This gear takes the output of a planetary gearhead and drives two gear trains, one to each wheel on a crawler's side. It sits on a DIN 5480 16 × 1 × 14 splined shaft, 10 mm long, and meshes with two 36-tooth idlers of module 1.5, 20° pressure angle and 10 mm width, whose centres lie 48 mm to either side. The walls of the greased gear room stand 12 mm apart, and the gear is bonded on the spline against the shaft's 17 mm shoulder, which stands 1 mm out from the wall on the gearhead's side; the gear turns at 60 rpm with up to 32 N m, all of which can pass to one idler when the other wheel has no grip, and we need 80 a year.

Centres of 48 mm with 36-tooth idlers leave 28 teeth: 2 × 48 / 1.5 − 36.

The hard case is one idler taking everything. Then the tooth force is 32 N m / 21 mm = 1,520 N, and bending at the root is 1,520 / (10 × 1.5 × 0.35) = 290 MPa. With flanks that also slide under that force at low speed, I want a hard skin on a tough core: 16MnCr5, case-hardened.

The width is 10 mm, like the idlers, which leaves 1 mm to each wall. The teeth are thinned by 0.12 mm for backlash. Between the spline and the tooth roots there are 11 mm of steel, so the body needs no hub.

It is turned as a plain disc, hobbed on its bore, broached for the spline and then hardened. Both faces are flat, so blanks can be hobbed in a stack.

The part in CadQuery (millimetres):

```python
"""Pinion."""

from math import acos, cos, degrees, pi, radians, sin, tan
import cadquery as cq

MODULE = 1.5
BACKLASH = 0.12
GEAR_W = 10
PINION_TEETH = 28


def swung(x, y, angle):
    a = radians(angle)
    return x * cos(a) - y * sin(a), x * sin(a) + y * cos(a)


def tooth_flanks(teeth, backlash, radii, module=MODULE, angle=20):
    """For each tooth of an involute wheel, its two flanks as points at the radii."""
    base = module * teeth / 2 * cos(radians(angle))
    involute = lambda r: tan(acos(min(base / r, 1))) - acos(min(base / r, 1))
    half = lambda r: degrees((pi * module / 2 - backlash) / (module * teeth) + involute(module * teeth / 2) - involute(r))
    return [[swung(r, 0, 360 * k / teeth + s * half(r)) for r in radii[::-s]] for k in range(teeth) for s in (-1, 1)]


def toothed(teeth):
    r = MODULE * teeth / 2
    first, *others = tooth_flanks(teeth, BACKLASH, (r - 1.25 * MODULE, r, r + MODULE))
    profile = cq.Workplane("XY").moveTo(*first[0]).threePointArc(*first[1:])
    for start, middle, end in others:
        profile = profile.lineTo(*start).threePointArc(middle, end)
    return profile.close()


def gear(teeth, bore):
    return (
        toothed(teeth)
        .extrude(GEAR_W)
        .faces(">Z")
        .workplane(origin=(0, 0, GEAR_W))
        .hole(bore)
        .edges(cq.selectors.BoxSelector((-1, -1, -1), (1, 1, GEAR_W + 1)))
        .chamfer(0.5)
    )


def output_spline(play, *radii):  # DIN 5480 16 x 1 x 14
    return [p for flank in tooth_flanks(14, -0.52 - play, radii, 1, 30) for p in flank]


PINION_SPLINE = output_spline(0.08, 6.9, 7.5, 8.1)

pinion = gear(PINION_TEETH, 14).cut(cq.Workplane("XY").polyline(PINION_SPLINE).close().extrude(GEAR_W))

result = pinion
```
